We need 1,500 pinions a year for the servo motor that turns a welding robot on its base. The motor shaft is 22 mm across, ends 30 mm from the motor's flange face, and has a 6 × 6 key and an M5 thread in its end; the motor's pilot stands 6 mm proud of that face. The pinion drives a wheel of 100 teeth, module 1.5, whose axis is 96 mm away and whose teeth lie 24 to 36 mm from the flange face. The pinion goes in with the motor, through a 50 mm hole that is open to 53 mm from the face. Peak torque is about 22 N m and top speed 4,250 rpm, in grease.

A 96 mm centre distance and 100 teeth leave 28 for the pinion, 45 mm over the tips, which passes the 50 mm hole. The teeth run from 24 to 40 mm and cover the wheel's full width.

It is turned and hobbed from 16MnCr5 and case-hardened. The flanks stay as hardened, and the bore is ground true to them. The hub is 36 mm across, under the 38.25 mm root, so the hob runs out freely. It starts 9 mm from the flange face, 3 mm clear of the pilot.

The keyway is slotted into a blind bore, so a groove 29 mm across and 3 wide at the bore's floor gives the slotting tool and the grinding wheel somewhere to end. Under the roots 4.6 mm of steel remains there. The key carries the torque, and an M5 screw through the 10 mm thick floor holds the gear along the shaft.

The model, in build123d:

```python
"""S pinion."""

import math
from typing import NamedTuple
from build123d import *

PIN_COLLAR = 1  # a diamond pin's collar is so high and so much wider than the shank, and is shut into a counterbore under the joint face
ON_AXIS = (0, 0)
NIP = 0.2
CLEAR = {3: 3.4, 4: 4.5, 5: 5.5, 6: 6.6, 8: 9, 10: 11, 12: 13.5}


def point(axis, at, u=0, v=0):
    """The point that lies at a station of an axis, with the other two coordinates in the order x, y, z."""
    return Vector({"X": (at, u, v), "Y": (u, at, v), "Z": (u, v, at)}[axis])


def polar(r, angle, centre=(0, 0)):
    return centre[0] + r * math.cos(math.radians(angle)), centre[1] + r * math.sin(math.radians(angle))


def ring(d, count, start=0, centre=(0, 0)):
    return tuple(polar(d / 2, start + 360 * k / count, centre) for k in range(count))


class Round(NamedTuple):
    """An arc of an outline by its centre; a negative radius is hollow."""
    u: float
    v: float
    r: float


def normals(rounds):
    """The outward normal of the tangent from each arc to the next."""
    turns = [math.atan2(b.v - a.v, b.u - a.u) - math.acos((a.r - b.r) / math.dist(a[:2], b[:2])) for a, b in zip(rounds, rounds[1:] + rounds[:1])]
    return [(math.cos(t), math.sin(t)) for t in turns]


def disc(d, centre=(0, 0)):
    return (Round(*centre, d / 2),)


def arcs(rounds):
    """Start, middle, end and radius of each arc of an outline."""
    ways, found = normals(rounds), []
    for k, (u, v, r) in enumerate(rounds):
        t0, t1 = (math.degrees(math.atan2(n[1], n[0])) for n in (ways[k - 1], ways[k]))
        turn = (t1 - t0) % 360 if r > 0 else -((t0 - t1) % 360)
        found.append((*(polar(r, t0 + turn * f, (u, v)) for f in (0, 0.5, 1)), r))
    return found


class Holes(NamedTuple):
    """Holes in the face at a station of an axis; out is the side on which that face is open."""
    axis: str
    at: float
    out: int
    spots: tuple
    d: float
    depth: float
    pitch: float = 0  # tapped
    through: bool = False
    sink: tuple = ()  # counterbore: diameter, depth
    reamed: bool = False

    @property
    def drill(self):
        return round(self.d - self.pitch, 2)

    @property
    def drilled(self):
        return self.depth + (0 if self.through else 2 * self.pitch)

    def from_behind(self):
        """The same through holes, from their other end."""
        return self._replace(at=self.at - self.out * self.depth, out=-self.out)


class Pins(NamedTuple):
    """Dowels that clock a joint: its parting face, and the side of the piece that slips over them."""
    axis: str
    at: float
    out: int
    spots: tuple
    d: int
    length: int
    pilot: tuple = ()  # the centre of the joint's pilot, beside which the dowel is a diamond pin

    def pressed(self, through=0):
        sink = (self.d + PIN_COLLAR + NIP, PIN_COLLAR + NIP) if self.pilot else ()
        return Holes(self.axis, self.at, self.out, self.spots, self.d, through or self.length / 2 + 2, through=bool(through), sink=sink, reamed=True)

    def slipped(self, through=0):
        return self.pressed(through)._replace(out=-self.out, sink=())

    def places(self):
        """A diamond pin's x points away from the pilot's centre."""
        foot = self.at - self.out * self.length / 2
        if not self.pilot:
            return [facing(self.axis, foot, self.out, spot) for spot in self.spots]
        feet = [point(self.axis, foot, *spot) for spot in self.spots]
        return [Plane(at, at - point(self.axis, foot, *self.pilot), point(self.axis, self.out)).location for at in feet]


class Turned(NamedTuple):
    """A round piece. Outside and inside read: station, diameter, station, diameter ... station."""
    axis: str
    outside: tuple
    inside: tuple = ()
    edge: float = 0.5  # lead-in chamfer on every proud corner, but not in bores of up to 12

    def contour(self, side):
        """(radius, station) along the outside (1) or the inside (-1)."""
        steps = self.outside if side > 0 else self.inside or (self.outside[0], 0, self.outside[-1])
        stations, radii, found = steps[::2], [d / 2 for d in steps[1::2]], []
        for k, r in enumerate(radii):
            drops = [side * (r - radii[j]) if 0 <= j < len(radii) else r for j in (k - 1, k + 1)]
            a, b = (min(self.edge, max(drop, 0) / 2) * (side > 0 or r > 6) for drop in drops)
            found += [(r - side * a, stations[k])] * bool(a) + [(r, stations[k] + a), (r, stations[k + 1] - b)] + [(r - side * b, stations[k + 1])] * bool(b)
        return found


class Teeth(NamedTuple):
    """Involute spur teeth of 20 degrees between two stations."""
    # The flanks stay as hardened, and bores and journals are ground true to them; the backlash is the room for what the quench moves.
    axis: str
    module: float
    count: int
    start: float
    end: float
    thinned: float = 0.02  # of a module: this gear's share of the backlash

    @property
    def tip(self):
        return self.module * (self.count + 2)

    @property
    def backlash(self):
        return self.thinned * self.module


def facing(axis, at, out=1, spot=(0, 0), turn=0):
    """The place of a piece whose z points along an axis."""
    across = {"X": (0, 1, 0), "Y": (1, 0, 0), "Z": (1, 0, 0)}[axis]
    return Plane(point(axis, at, *spot), across, point(axis, out)).location * Rot(0, 0, turn)


class Cycloid(NamedTuple):
    """A two-stage cycloidal reducer; stations run from the carrier's output face toward the input."""
    od: float
    pilot: float
    nose: float
    bore: float
    flange: tuple
    length: float
    case_circle: float
    case_screws: tuple  # count, size
    carrier_circle: float
    carrier_screws: tuple  # angles within each of three groups, size
    pins: int
    module: float
    sun: int
    planet: int
    carrier_pin: tuple  # radius, angle

    @property
    def ratio(self):
        return 1 + self.pins * self.planet / self.sun

    @property
    def cranks(self):
        return ring(self.module * (self.sun + self.planet), 3)

    @property
    def case_spots(self):
        return ring(self.case_circle, self.case_screws[0], 180 / self.case_screws[0])

    @property
    def carrier_spots(self):
        return tuple(polar(self.carrier_circle / 2, group + a) for group in (60, 180, 300) for a in self.carrier_screws[0])

    @property
    def case_dowel(self):
        return Pins("Z", self.flange[1], -1, ((self.case_circle / 2, 0),), 8, 20, ON_AXIS)

    @property
    def carrier_dowel(self):
        return Pins("Z", 0, 1, (polar(*self.carrier_pin),), 8, 20, ON_AXIS)


class Motor(NamedTuple):
    """An AC servo motor with brake and absolute encoder; the flange face is z = 0 and the shaft points to +z."""
    square: float
    pilot: float
    pilot_h: float
    circle: float
    screw: int
    flange: float
    shaft: float
    shaft_l: float
    frame: float  # the frame, the brake housing and the encoder cap end so far behind the flange face
    brake: float
    length: float
    bearing: tuple
    core: tuple  # diameters of the stator and the rotor, height of the end turns
    rear_sockets: bool = False


L_REDUCER = Cycloid(221, 186, 160, 32, (27, 52), 68, 204, (16, 10), 130, ((-36, -18, 0, 18, 36), 10), 40, 1.25, 18, 54, (68, 0))
U_REDUCER = Cycloid(183, 150, 128, 26, (24, 44), 59, 167, (12, 8), 102, ((-22, 0, 22), 10), 40, 1, 18, 54, (56, 0))
PLANET_W = 10
BIG_MOTOR = Motor(130, 110, 6, 145, 8, 12, 22, 30, 125, 178, 215, (25, 52, 15), (116, 78, 8))  # 9.6 N m ask 15 kPa of its air gap, 78 across and 69 long
S_PINION = Teeth("Z", 1.5, 28, 24, 40)
KEY_W = 6
L_MOTOR_Y = -22
CARRIER_Y = 112  # both carriers meet the lower arm here
U_MOTOR_Y = -47


def input_gear(teeth, neck):
    """The blank of a gear that sits on a main motor's shaft; stations run from the motor's flange face."""
    outside = (9, 40, 34, neck, teeth.start) if neck else (9, 36, teeth.start)
    deep = (8, teeth.end - 30) if teeth.end > 75 else ()
    return Turned("Z", (*outside, teeth.tip, teeth.end), (9, BIG_MOTOR.shaft, BIG_MOTOR.shaft_l, *deep, CLEAR[5], teeth.end))


def sun_teeth(unit, motor_y):
    end = CARRIER_Y - unit.length - motor_y
    return Teeth("Z", unit.module, unit.sun, end - PLANET_W - 2, end)


INPUT_TEETH = {"S": S_PINION, "L": sun_teeth(L_REDUCER, L_MOTOR_Y), "U": sun_teeth(U_REDUCER, U_MOTOR_Y)}
INPUT_GEARS = {"S": input_gear(S_PINION, 0), "L": input_gear(INPUT_TEETH["L"], 19), "U": input_gear(INPUT_TEETH["U"], 15.2)}
MOTOR_KEY_TOP = 13.8  # keyway for a 6 x 6 key on a 22 shaft
KEY_RELIEF_D, KEY_RELIEF_W = 29, 3  # slotting tool and grinding wheel run out into this groove at the bore's floor


def profile(axis, at, rounds):
    """The sketch of an outline at a station."""
    if len(rounds) == 1:
        return Face(Wire.make_circle(rounds[0].r, Plane(facing(axis, at, 1, rounds[0][:2], 37))))
    spots = [[point(axis, at, *p) for p in arc[:3]] for arc in arcs(rounds)]
    return Face(Wire([e for a, b in zip(spots, spots[1:] + spots[:1]) for e in (Edge.make_three_point_arc(*a), Edge.make_line(a[2], b[0]))]))


def spun(axis, corners, centre=(0, 0)):
    """A body of revolution through corners (radius, station), with a fillet radius where a third number stands."""
    spots = [point(axis, c[1], *polar(c[0], 53, centre)) for c in corners]
    half = Face(Wire.make_polygon(spots))
    for spot, corner in zip(spots, corners):
        if len(corner) > 2:
            half = half.fillet_2d(corner[2], [half.vertices().sort_by_distance(spot)[0]])
    return Solid.revolve(half, 360, Axis(point(axis, 0, *centre), point(axis, 1)))


def half_section(piece):
    """The sketch that a turned piece is revolved from."""
    corners = piece.contour(1) + piece.contour(-1)[::-1]
    return Face(Wire.make_polygon([point(piece.axis, at, r) for r, at in corners]))


def tube(bore_d, d, start, end):
    return spun("Z", ((bore_d / 2, start), (d / 2, start), (d / 2, end), (bore_d / 2, end)))


def half_tooth(module, count, r, backlash):
    """Half the angle that an involute tooth takes up at a radius, in degrees."""
    pitch_r, pressure = module * count / 2, math.radians(20)
    roll = math.acos(min(pitch_r * math.cos(pressure) / r, 1))
    return math.degrees((math.pi * module / 2 - backlash) / (2 * pitch_r) + math.tan(pressure) - pressure - math.tan(roll) + roll)


def cut_teeth(t):
    """Cuts the gaps of a spur gear in the part being built. The first tooth points along the next axis."""
    pitch_r, first = t.module * t.count / 2, 90 * (t.axis == "Y")
    root, top = pitch_r - 1.25 * t.module, pitch_r + 1.1 * t.module
    foot = max(root, pitch_r * math.cos(math.radians(20)))
    edges = []
    for k in range(t.count):
        at = lambda r, side, k=k: point(t.axis, t.start, *polar(r, first + 360 * k / t.count + side * half_tooth(t.module, t.count, r, t.backlash)))
        for side in (-1, 1):
            edges.append(Edge.make_three_point_arc(*(at(r, side) for r in (foot, (foot + top) / 2, top))))
            edges += [Edge.make_line(at(root, side), at(foot, side))] if foot > root else []
        edges += [Edge.make_line(at(top, -1), at(top, 1)), Edge.make_line(at(root, 1), at(root, -1, k + 1))]
    gaps = Face(profile(t.axis, t.start, disc(2 * top + 1)).outer_wire(), [Wire(edges)])
    extrude(gaps, t.end - t.start, point(t.axis, 1), mode=Mode.SUBTRACT)


axis = "S"

blank = INPUT_GEARS[axis]
with BuildPart() as gear:
    revolve(half_section(blank), Axis.Z)
    cut_teeth(INPUT_TEETH[axis])
    with BuildSketch(Plane.XY.offset(blank.inside[0])):
        Rectangle(MOTOR_KEY_TOP, KEY_W, align=(Align.MIN, Align.CENTER))
    extrude(amount=blank.inside[2] - blank.inside[0], mode=Mode.SUBTRACT)
    add(tube(0, KEY_RELIEF_D, blank.inside[2] - KEY_RELIEF_W, blank.inside[2]), mode=Mode.SUBTRACT)

result = gear.part
```
